- **Job:** joins a motor's magnet ring to its shaft inside a robot's joint drive, and carries the ring magnet that the rotor's angle sensor reads.
- **Datum:** the rear face of a 0.5 mm shim on the shaft, against which the part stops. Distances run to the rear.
- **Shaft:** steel, 12 mm in diameter with a 4.5 mm bore, ending at 4.5 mm. A second sensor's magnet, 4 mm in diameter, stands in that bore and reaches to 6 mm, so the part stays open there.
- **Motor magnets:** a ring with a 51 mm bore, from −13.5 to 3.5 mm.
- **Sensor magnet:** 25 mm outside, 19 mm bore, 3 mm thick, front face at 4.5 mm. A circuit board begins at 8 mm.
- **In front:** a fixed bearing hub, 28 mm in diameter, ends at −0.5 mm. It stands on a wall at −17.5 mm, and the part turns round it.
- **Load:** 3.9 N m peak at up to 3,900 rpm, also when hot.
- **Quantity:** 200 a year.

The fixed hub reaches into the rotor, so the part becomes a cup: a web on the shaft behind the hub, and a thin wall that runs forward round it. One turned piece of 7075 keeps the shaft bore and both magnet seats concentric.

The bore is 11.95 mm, a 0.05 mm press on the shaft that is meant to hold three times the peak torque when hot. The wall is 1.5 mm thick and 50.96 mm outside, which leaves a thin bond line under the magnets. A 1 mm rim at the front sets their position. The bond sees 3.9 / 0.0255 = 153 N over 17 mm of length, about 0.06 MPa.

The web is 4.5 mm thick. Behind it a boss, 18.9 mm across and 0.5 mm high, centres the sensor magnet, which ends 0.5 mm before the board.

The part in build123d (millimetres):

```python
"""Large rotor cup. Carries the magnet ring outside and the rotor's encoder magnet behind, and is pressed on the sun shaft.

z = 0 is the joint drive's front face and +z points to the front. The brief's datum lies at z = -48.5, and its distances run toward -z.
"""

import math
from dataclasses import dataclass
from build123d import *

BEARINGS = {"688": (8, 16, 5), "6800": (10, 19, 5), "6801": (12, 21, 5), "6810": (50, 65, 7)}
SLIP = 0.04  # comes off each spigot
BOARD = 1.6  # circuit boards
HOUSING_LIP = 3  # front cap and shim, over the output bearing
CARRIER_GAP = 0.3  # before the flange's spigot, so that the screws clamp the narrowest inner ring
BULKHEAD = 4
CUP_WEB = 5
MAGNET_ROOM = 3  # between rotor cup and board: magnets, air and the encoder chips
COVER_WALL = 1.5
GEAR_PIN = (3, 12)  # three lie along the ring gear, half in it and half in the housing: 55 MPa on their flanks at 102 N m
CUP_PRESS = 0.004  # times the sun shaft's diameter: the fit holds three times the motor's peak torque when hot
ENCODER_MAGNET = (4, 2)  # diametral: beside the steel sun it gives the output's chip 56 mT, 44 to 71 with the gap 0.3 off
ENCODER_RING = (25, 19, 3)  # 14 poles like the motor: 55 mT at the rotor's chip beside it, and no field on the axis


@dataclass(frozen=True)
class Drive:
    """One size of integrated actuator."""

    name: str
    d: float  # housing
    roller: tuple  # crossed roller bearing: bore, outside, width
    gear: float  # length of the ring gear
    ratio: int
    motor: tuple  # stator outside, stack, length over the windings, stator bore, rotor bore
    bearing: str  # of the rotor
    hub: float  # round the rotor bearings
    screw: int  # at housing face, output and carrier
    mount: float  # bolt circle of the housing face
    flange: float
    bolts: float  # bolt circle of the output
    pilot: float
    dowel: int
    carrier: tuple  # circle of its screws and pins, pin diameter
    cover: tuple  # bolt circle, screw, dome, width and height of its bevel
    torque: tuple  # N m at the output: all day, peak
    speed: int  # degrees a second
    based_on: object = None  # the size whose output end, board and cover it shares

    family = property(lambda self: self.based_on or self)
    gear_at = property(lambda self: HOUSING_LIP + self.roller[2])
    flange_end = property(lambda self: HOUSING_LIP + self.roller[2] / 2 - CARRIER_GAP)
    grooves = property(lambda self: self.gear_at + GEAR_PIN[1] + 0.3)  # for the ring gear's pins
    bulkhead_at = property(lambda self: self.gear_at + self.gear)
    coil_at = property(lambda self: self.bulkhead_at + BULKHEAD + 0.5)
    stack_at = property(lambda self: self.coil_at + (self.motor[2] - self.motor[1]) / 2)
    board_at = property(lambda self: self.coil_at + self.motor[2] + 1)
    cup_end = property(lambda self: self.board_at - MAGNET_ROOM)
    hub_end = property(lambda self: self.cup_end - CUP_WEB - 0.5)
    spacer = property(lambda self: self.hub_end - self.bulkhead_at - 2 * BEARINGS[self.bearing][2])  # between the rotor bearings
    pin_end = property(lambda self: self.cup_end - ENCODER_MAGNET[1] / 2)
    pin = property(lambda self: 5 * math.ceil(self.pin_end / 5 - 0.2))  # stock length of the encoder's, 7 or more of it in the flange
    length = property(lambda self: self.board_at + BOARD)
    board = property(lambda self: self.d - 1)
    room = property(lambda self: self.cover[2] - 2 * COVER_WALL)  # under the cover, for the board's parts and outer copper
    dowels = property(lambda self: self.cover[0] - 1)  # circle of the cover's
    rollers = property(lambda self: (self.roller[0] + self.roller[1]) / 2)
    phases = property(lambda self: self.motor[3] + 3.4)  # circle of the winding's leads
    sensor = property(lambda self: self.motor[0] - 7)  # circle of its thermistor's leads
    waist = property(lambda self: self.motor[0] + 4)  # of the housing
    grip = property(lambda self: 7 if self.screw == 3 else 9)  # thread in the housing face


LARGE = Drive("Large", 96, (60, 76, 8), 16, 29, (85, 13, 24, 63, 51), "6801", 28, 5, 85, 70, 50, 38, 4, (25, 8), (91.5, 2.5, 86, 8, 2.6), (36, 102), 800)


def turned(*points, mode=Mode.ADD):
    """Revolves the outline (radius, z) about z; a third number rounds that corner."""
    with BuildSketch(Plane.XZ) as section:
        outline(*points)
    revolve(section.sketch, Axis.Z, mode=mode)


def outline(*points, mode=Mode.ADD):
    """A polygon in the open sketch; a third number rounds that corner."""
    face = Face(Wire.make_polygon([p[:2] for p in points]))
    for x, y, r in (p for p in points if len(p) == 3):
        face = face.fillet_2d(r, [face.vertices().sort_by_distance((x, y, 0))[0]])
    add(face if face.normal_at().Z > 0 else -face, mode=mode)


size = LARGE

r, bore = (size.motor[4] - SLIP) / 2, round(BEARINGS[size.bearing][0] * (1 - CUP_PRESS), 2) / 2
front, back, magnet = 3 - size.stack_at, -size.cup_end, ENCODER_RING[1] / 2 - 0.05
with BuildPart() as cup:
    turned(
        (r - 1.5, front), (r + 1, front), (r + 1, front - 1), (r, front - 1), (r, back + 0.8), (r - 0.3, back + 0.5),
        (magnet, back + 0.5), (magnet, back), (bore, back), (bore, back + CUP_WEB - 0.3), (bore + 0.3, back + CUP_WEB),
        (r - 1.5, back + CUP_WEB),
    )

result = cup.part
```
